A powder gun needs 300 small conductors a year, each carrying 100 µA at 100 kV from a flat contact ring to an electrode 0.8 mm thick on the gun's axis. The ring presses on the rear face of a plastic holder; from that face a 1.6 mm hole runs inward at 45°, starting 10 mm off the axis and meeting it 10 mm further forward, and a groove in the face, 1 mm deep, runs round between radii of 9.2 and 10.8 mm. Rinsing air flows through the same groove and hole, so most of the hole's area must stay open, and the conductor must touch both ends firmly once the ring is clamped down.

A bent wire does this in one piece. Stainless steel stands the moist air, and 0.8 mm is stiff enough to be pushed down the hole while leaving 2.0 − 0.5 = 1.5 mm² for air, three quarters of the area.

The leg runs 12.9 mm from the bend's corner to the electrode's side. At that corner the wire turns square, with a radius of 1.2 mm, into a 3 mm foot that lies along the groove. The foot's outer corner reaches a radius of 10.6 mm, inside the groove's 10.8 mm; a foot of 4 mm would foul its wall.

The leg's length leaves the foot 0.2 mm proud of the holder's face. With a straight leg, that alone gives no firm contact. The ring pushes the foot straight forward, along the electrode's side, and this moves the leg only 0.2 × sin 45° = 0.14 mm across its hole, where it has (1.6 − 0.8) / 2 = 0.4 mm of room: such a wire gives way, and nothing presses its tip on the electrode.

So the leg has one bow at mid-length, 0.4 mm off its line toward the hole's front wall, in the plane that it shares with the electrode; the leg's ends stay on that line. Ring and electrode both push the leg toward that wall, one at each end, so that it bears on the bow without tipping. The 0.14 mm must then bend the leg: over 12.9 mm that takes about 12 N at the bow, of which 12 × sin 45° = 8.5 N presses the tip on the electrode. The stress is some 790 N/mm², so the wire must be hard-drawn. In the gun, force and stress are about a third less: the ring presses on the foot 1.2 mm beside the leg, and turns it until its end, 3 mm out, meets the groove's wall, 0.17 mm away. That gives back 0.17 × 1.2 / 3 = 0.07 of the 0.2 mm. Some 6 N then holds the tip, and less as the plastic creeps under the bow. Seen from the ring, the foot must run clockwise from the hole: turned over, the wire goes in just as well, but its bow faces the rear wall and the firm contact is lost. No solder or separate spring is needed.

CAD program (build123d, mm):

```python
"""Electrode contact. Its foot stands proud of the air groove, where the contact ring presses on it. The leg bows onto the front wall of its hole, so that the push presses its tip on the electrode."""

import math
from build123d import *

BARREL_END = 254
RING_T = 3
RINSE_R = 10
RINSE_D = 1.6
RINSE_ANGLE = 45
ELECTRODE_D = 0.8
WIRE_BEND = 1.2
CONTACT_FOOT = 3
CONTACT_PRESS = 0.2
CONTACT_BOW = (RINSE_D - ELECTRODE_D) / 2  # at the leg's mid-length, as far as the hole's front wall
HOLDER_AT = BARREL_END + RING_T
RINSE_SLOPE = math.tan(math.radians(RINSE_ANGLE))
RINSE_JOIN = HOLDER_AT + RINSE_R / RINSE_SLOPE
CONTACT_Z = HOLDER_AT + ELECTRODE_D / 2 - CONTACT_PRESS
CONTACT_LEAN = math.atan(2 * CONTACT_BOW * math.sin(math.radians(RINSE_ANGLE)) / RINSE_R)  # of the leg's halves to the hole, near enough
CONTACT_R, CONTACT_TIP = (RINSE_JOIN - CONTACT_Z) * RINSE_SLOPE, ELECTRODE_D / 2 * (1 + math.cos(math.radians(RINSE_ANGLE) + CONTACT_LEAN))
CONTACT_PATH = [Vector(CONTACT_TIP, 0, RINSE_JOIN - CONTACT_TIP / RINSE_SLOPE), Vector(CONTACT_R, 0, CONTACT_Z), Vector(CONTACT_R, CONTACT_FOOT, CONTACT_Z)]
TO_FRONT = Vector(math.cos(math.radians(RINSE_ANGLE)), 0, math.sin(math.radians(RINSE_ANGLE)))  # square to the hole
points = [CONTACT_PATH[0], (CONTACT_PATH[0] + CONTACT_PATH[1]) * 0.5 + TO_FRONT * CONTACT_BOW, *CONTACT_PATH[1:]]

with BuildPart() as wire:
    with BuildLine() as path:
        FilletPolyline(*points, radius=WIRE_BEND)
    with BuildSketch(Plane(points[0], z_dir=points[1] - points[0])):
        Circle(ELECTRODE_D / 2)
    sweep(path=path.wire())

result = wire.part
```
